- Closes the dry motor of a water-jet pump that hangs under a boat, and passes the motor's heat to the water.
- Datum: the pump housing's shoulder; distances run forward along the shaft, in mm.
- Housing spigot: 50.4 across, 15 long, with three radial M3 threads at 4.5.
- Stator: 50 across, from 23 to 53, bonded in; its winding, 45.8 across, reaches 57.
- End bearing 626 (19 x 6) from 69 to 75. It must slide, pushed aft by a wave washer 1 high. The shaft ends at 76.
- An 8 mm cable enters through an M10 sealed gland.
- Torque: 0.95 N m at most.
- Room: 32 round the shaft.
- Silty fresh or brackish water.
- 200 a year.

Stator and end bearing have to run true to the housing's spigot, so I turn the can from 6061-T6 bar and bore all its seats in one chucking. Aluminium also carries the heat out; the wall round the stator is only 2 mm.

From the mouth inward come a 50.46 mm bore for the spigot, a 50.05 mm seat for the stator, and a 47.8 mm room for the winding. The step between the last two, at 53 mm, stops the stator.

The floor starts at 69 mm. Its 19.02 mm pocket lets the bearing slide and holds the washer behind it. A 15 mm relief leaves 2 mm before the shaft's tip and 2 mm of end wall. The gland's hole lies 18.4 mm off the axis, beside the pocket.

An O-ring 50 x 1.5 sits in a 52.8 mm groove, squeezed by 20%. It lies 11 mm in, behind the screws, so their holes stay on the wet side. The collar there is 56.5 mm across. The outside is hard-anodised against silt.

The model, in CadQuery:

```python
"""Motor can. z runs aft along the shaft, and the housing's shoulder, from which the brief measures forward, lies at z = -153."""

import cadquery as cq

SHOULDER_Z, SPIGOT_D, SPIGOT_L = -153, 50.4, 15
NOSE_Z = SHOULDER_Z - SPIGOT_L
END_BEARING_D = 19
END_BEARING_W = 6
END_SEAT_D = END_BEARING_D + 0.02
WAVE_H = 1
CAN_D, CAN_COLLAR_D, CAN_FLOOR_Z, CAN_END_Z = 54, 56.5, -222, -233
CAN_SCREW_Z, CAN_SCREW_ANGLES, CAN_RING_Z = SHOULDER_Z - 4.5, (90, 210, 330), SHOULDER_Z - 11
STATOR_D = 50
STATOR_Z = -206
PENETRATOR_AT = (0, -18.4)

CAN_MOUTH_D, CAN_SEAT_D, CAN_ROOM_D = SPIGOT_D + 0.06, STATOR_D + 0.05, 47.8
CAN_GROOVE_D, CAN_GROOVE_W = 52.8, 2        # O-ring 50 x 1.5, squeezed by a fifth
END_SEAT_Z = CAN_FLOOR_Z - END_BEARING_W - WAVE_H
CAN_OUTSIDE = [(CAN_D / 2 - 1, CAN_END_Z), (CAN_D / 2, CAN_END_Z + 1), (CAN_D / 2, NOSE_Z - 3), (CAN_COLLAR_D / 2, NOSE_Z - 1), (CAN_COLLAR_D / 2, SHOULDER_Z)]
CAN_INSIDE = [(CAN_MOUTH_D / 2 + 0.5, SHOULDER_Z), (CAN_MOUTH_D / 2, SHOULDER_Z - 1), (CAN_MOUTH_D / 2, NOSE_Z - 1), (CAN_SEAT_D / 2, NOSE_Z - 2), (CAN_SEAT_D / 2, STATOR_Z),
              (CAN_ROOM_D / 2, STATOR_Z), (CAN_ROOM_D / 2, CAN_FLOOR_Z), (END_SEAT_D / 2 + 0.3, CAN_FLOOR_Z), (END_SEAT_D / 2, CAN_FLOOR_Z - 0.3),
              (END_SEAT_D / 2, END_SEAT_Z), (7.5, END_SEAT_Z), (7.5, CAN_END_Z + 2)]

can = (
    cq.Workplane("XZ")
    .polyline([(0, CAN_END_Z), *CAN_OUTSIDE, *CAN_INSIDE, (0, CAN_END_Z + 2)])
    .close()
    .revolve(360, (0, 0), (0, 1))
)

groove = cq.Workplane("XY").workplane(offset=CAN_RING_Z - CAN_GROOVE_W / 2).circle(CAN_GROOVE_D / 2).extrude(CAN_GROOVE_W)
can = can.cut(groove)

screw_hole = cq.Workplane("YZ", origin=(CAN_D / 2, 0, CAN_SCREW_Z)).circle(1.6).extrude(4, both=True)
for angle in CAN_SCREW_ANGLES:
    can = can.cut(screw_hole.rotate((0, 0, 0), (0, 0, 1), angle))

penetrator_hole = (
    cq.Workplane("XY")
    .workplane(offset=CAN_END_Z)
    .center(*PENETRATOR_AT)
    .circle(5)
    .extrude(CAN_FLOOR_Z - CAN_END_Z)
)
can = can.cut(penetrator_hole)

result = can
```
